A hand lever turns a spindle, and this arm turns that into the stroke of a retaining pin. Sizes are from the spindle's axis.
- The spindle's end is a 12 mm journal, which goes through the arm and on into a bush. On the side away from the bush, the arm lies against the spindle's shoulder, 24 mm in diameter.
- A hardened 8 mm pin, 40 mm long, drives the retaining pin, which must move 21 to 22 mm while the lever swings 40 degrees.
- The arm runs between the bush's flange and the head of a keeper screw, 13 mm apart. It must turn freely there, with less than 1 mm of end play.
- The keeper's 8 mm shoulder stands 19.5 mm from the axis, and comes no nearer to the arm's centre line than 55 degrees. Its 13 mm head must hold the arm back.
- Springs load it with 23 N; someone leaning on the lever, with 20 N m.
- 150 a year.

The stroke gives the radius: 2 × 32 × sin 20° = 21.9 mm, so the two holes are 32 mm apart.

End play gives the thickness. Rolled plate varies too much for a 13 mm gap, so the arm is laser-cut from 12.7 mm S355 and ground to 12.5. That leaves 0.5 mm. It also gives the driving pin a long seat: the hole is reamed 0.03 mm under 8, and the pin is pressed in.

The hub is 30 mm in diameter. It passes the keeper's shoulder with 0.5 mm to spare, and reaches 2 mm under the screw's head, which is what holds the crank in place. The arm is 20 mm wide and stays clear of the shoulder through the whole swing.

Leaning on the lever puts 20 / 0.032 = 625 N on the pin, which is little for this section. The spindle's hole has 0.2 mm of play; a weld on the side away from the bush joins arm and spindle. The keeper's head is on that side too, and passes the 24 mm shoulder with only 19.5 − 6.5 − 12 = 1 mm to spare, so a bead there would jam on it. The weld therefore leaves out the stretch from 35 to 115 degrees off the arm's centre line, on the keeper's side, and runs round the rest.

The model, in FreeCAD:

```python
"""Stop crank."""

import FreeCAD as App
import Part
from FreeCAD import Vector

T_CHEEK = 12.7
GRIND = 0.2
TIGHT = 0.03  # a dowel's hole is reamed so much under
SHAFT_D = 12
CRANK = 32
CRANK_W = 20
CRANK_HUB = 30
CRANK_PIN = 8
CRANK_T = T_CHEEK - GRIND  # ground to thickness, so that the crank runs free between its bush and its keeper


def rod(d, z0, z1, x=0, y=0):
    """Cylinder square to the XY plane, from z0 to z1."""
    return Part.makeCylinder(d / 2, z1 - z0, Vector(x, y, z0))


r = CRANK_W / 2
arm = Part.Wire([
    Part.LineSegment(Vector(0, -r, 0), Vector(CRANK, -r, 0)).toShape(),
    Part.Arc(Vector(CRANK, -r, 0), Vector(CRANK + r, 0, 0), Vector(CRANK, r, 0)).toShape(),
    Part.LineSegment(Vector(CRANK, r, 0), Vector(0, r, 0)).toShape(),
    Part.LineSegment(Vector(0, r, 0), Vector(0, -r, 0)).toShape(),
])
crank = Part.Face(arm).extrude(Vector(0, 0, CRANK_T))
crank = crank.fuse(rod(CRANK_HUB, 0, CRANK_T)).removeSplitter()
crank = crank.cut(rod(SHAFT_D + 0.2, 0, CRANK_T))
crank = crank.cut(rod(CRANK_PIN - TIGHT, 0, CRANK_T, CRANK))

result = crank
Part.show(result)
```
